A push-on receptacle of the 6.3 x 0.8 mm series (IEC 61210) connects the live wire of a panel fuse holder to this terminal, which rides on a sliding round stud and carries 16 A. With the flat rear end of the plastic barrel as datum and the fuse out, the terminal must come to rest against that face, round a 3.4 mm hole. The 3.2 mm stud in the hole has a slot 0.9 mm wide, closed to 0.8 on fixing, from 2.1 mm in front of the datum to 1.0 mm behind it, and punches drive its cheeks inwards over 1.3 mm at 0.5 mm in front; the receptacle pushes with 96 N and pulls with 88 N, and 500,000 terminals are made a year.

The receptacle fixes the blade: 6.35 x 0.8 mm, corners chamfered by 0.9, and a 1.8 mm detent hole 4.5 mm from the tip. A flat blank from a progressive die gives all of it without a bend, in C260 brass, tinned afterwards.

The blade's full width makes two shoulders that stop on the barrel. In front of them a tang 3 mm wide fits inside the stud's outline, so it follows the stud through the hole. It is 2.1 mm long and bottoms in the slot, where a 96 N push bears on 3 x 0.8 mm, or 40 MPa.

A 1.3 mm hole takes the staked cheeks. The metal left beside it is 1.7 x 0.8 = 1.36 mm², which sees 65 MPa under the 88 N pull. The blade is 12.3 mm long, of which 11.3 stands clear of the stud.

The model, in CadQuery:

```python
"""End terminal. z = 0 is at its shoulders, which stop on the barrel's end when the fuse is out."""

import cadquery as cq

TAB_W = 6.35
TAB_T = 0.8
TAB_CHAMFER = 0.9
TAB_HOLE_D, TAB_HOLE_BACK = 1.8, 4.5
END_L = 12.3  # behind the barrel with the fuse out
TANG_W, TANG_L = 3, 2.1
STAKE_D = 1.3
STAKE_Z = 1.6
UPWARD = (True, True, False)


def tab_blade(root, tip):
    """A quick-connect blade along z, with lead-in corners and a detent hole."""
    hole = (
        cq.Workplane("XZ")
        .center(0, tip - TAB_HOLE_BACK)
        .circle(TAB_HOLE_D / 2)
        .extrude(TAB_T, both=True)
    )
    return (
        cq.Workplane("XY", origin=(0, 0, root))
        .box(TAB_W, TAB_T, tip - root, centered=UPWARD)
        .edges("|Y and >Z")
        .chamfer(TAB_CHAMFER)
        .cut(hole)
    )


# the tang lies in the stud's fork
tang = cq.Workplane("XY", origin=(0, 0, -TANG_L)).box(TANG_W, TAB_T, TANG_L, centered=UPWARD)

stake_hole = (
    cq.Workplane("XZ")
    .center(0, STAKE_Z - TANG_L)
    .circle(STAKE_D / 2)
    .extrude(TAB_T, both=True)
)

terminal = tab_blade(0, END_L).union(tang).cut(stake_hole)

result = terminal
```
